In a steered drive wheel unit, a crossed roller bearing carries the wheel's fork. This part ties the bearing's fixed inner ring to the plate above and centres one on the other.

Datum: steering axis and the inner ring's top face.

- Inner ring: bore 55 mm with 0.75 mm chamfers, outside 84.5 mm, 15 mm thick, with eight M5 threads on a 65 mm circle, the first at 22.5°.
- Outer ring: inside diameter 85.5 mm. It turns and must not be touched.
- Plate: underside at +7.35 mm, 12.7 mm thick, bore 50 mm, eight 5.5 mm holes in line with the threads.
- Wheel load: 3.7 kN at rest, 6.9 kN for an instant.
- Level push at the floor, 221 mm below the datum: 0.9 kN.
- No cable passes through. Low mass is welcome.
- Needed: 240 a year.

Two bores must share one axis, so the part is a stepped ring turned from C45. The lower spigot is 54.98 mm across and enters the bearing by 6 mm. The upper one, 49.97 mm, fills the plate's full 12.7 mm. Both slide in by hand with a few hundredths of play.

Between them a 76 mm collar sets the 7.35 mm spacing. It stays more than 4 mm inside the edge of the fixed ring, well away from the turning one. On the bearing side its face has about 1,840 mm² of contact, so 6.9 kN presses with 3.8 MPa.

Eight 5.5 mm holes let long M5 screws clamp plate, hub and ring together. The push at the floor makes 0.9 kN × 0.221 m = 0.2 kN·m, or about 1.5 kN on the most loaded screw. A 40 mm bore takes out metal that does no work.

CAD program (build123d, mm):

```python
"""Steering hub."""

import math
from build123d import *

def ring(diameter, count, start=0):
    """Evenly spaced points on a circle."""
    return [polar(diameter / 2, start + 360 * k / count) for k in range(count)]


def polar(radius, angle):
    return (radius * math.cos(math.radians(angle)), radius * math.sin(math.radians(angle)))


SHIM = 0.91
SKIN = 1.9
SHEET = 3.04
PLATE_13 = 12.7
TUBE = 38.1
CLEAR = {3: 3.4, 4: 4.5, 5: 5.5, 6: 6.6, 8: 9, 10: 11, 12: 13.5}  # clearance holes
LEAD_IN = 0.5
SHOULDER_Z = 300
FRAME_TOP = SHOULDER_Z - SKIN
FRAME_Z = FRAME_TOP - TUBE
BUFFER = (40, 15)
AXLE_TOP = FRAME_Z - SHEET - BUFFER[1] - SHIM  # top of the plate, above the floor
AXLE_Z = AXLE_TOP - PLATE_13
RING_Z = 194
RING_WIDTH = 20
RING_RECESS = 8
SLEW_BORE = 55
SLEW_WIDTH = 15
SLEW_INNER_HOLES = ring(65, 8, 22.5)
SLEW_Z = RING_Z + RING_WIDTH - RING_RECESS
HUB_D, HUB_BORE, HUB_SPIGOT = 76, 40, 50
HUB_HEIGHT = AXLE_Z - SLEW_Z - SLEW_WIDTH
LOW = (Align.CENTER, Align.CENTER, Align.MIN)
CUT = Mode.SUBTRACT


def rods(d, start, end, spots=((0, 0),), plane=Plane.XY, mode=Mode.ADD):
    """Cylinders square to a plane, between two heights above it."""
    with Locations(*(plane.location * Pos(x, y, min(start, end)) for x, y in spots)):
        Cylinder(d / 2, abs(end - start), align=LOW, mode=mode)


def holes(d, spots, start=-1, end=30, plane=Plane.XY):
    rods(d, start, end, spots, plane, CUT)


def turned(corners, mode=Mode.ADD):
    """A half section (radius, z), revolved about Z. A third number chamfers that corner."""
    with BuildSketch(Plane.XZ) as section:
        Polygon(*(corner[:2] for corner in corners), align=None)
        for radius, z, *edge in corners:
            if edge:
                chamfer(section.vertices().sort_by_distance((radius, z, 0))[0], edge[0])
    revolve(section.sketch, Axis.Z, mode=mode)


low, high = SLEW_BORE / 2 - 0.01, HUB_SPIGOT / 2 - 0.015
with BuildPart() as hub:
    turned([(HUB_BORE / 2, -6, 2), (low, -6, LEAD_IN), (low, 0), (HUB_D / 2, 0), (HUB_D / 2, HUB_HEIGHT), (high, HUB_HEIGHT), (high, HUB_HEIGHT + PLATE_13, LEAD_IN), (HUB_BORE / 2, HUB_HEIGHT + PLATE_13, 2)])
    holes(CLEAR[5], SLEW_INNER_HOLES)

result = hub.part
```
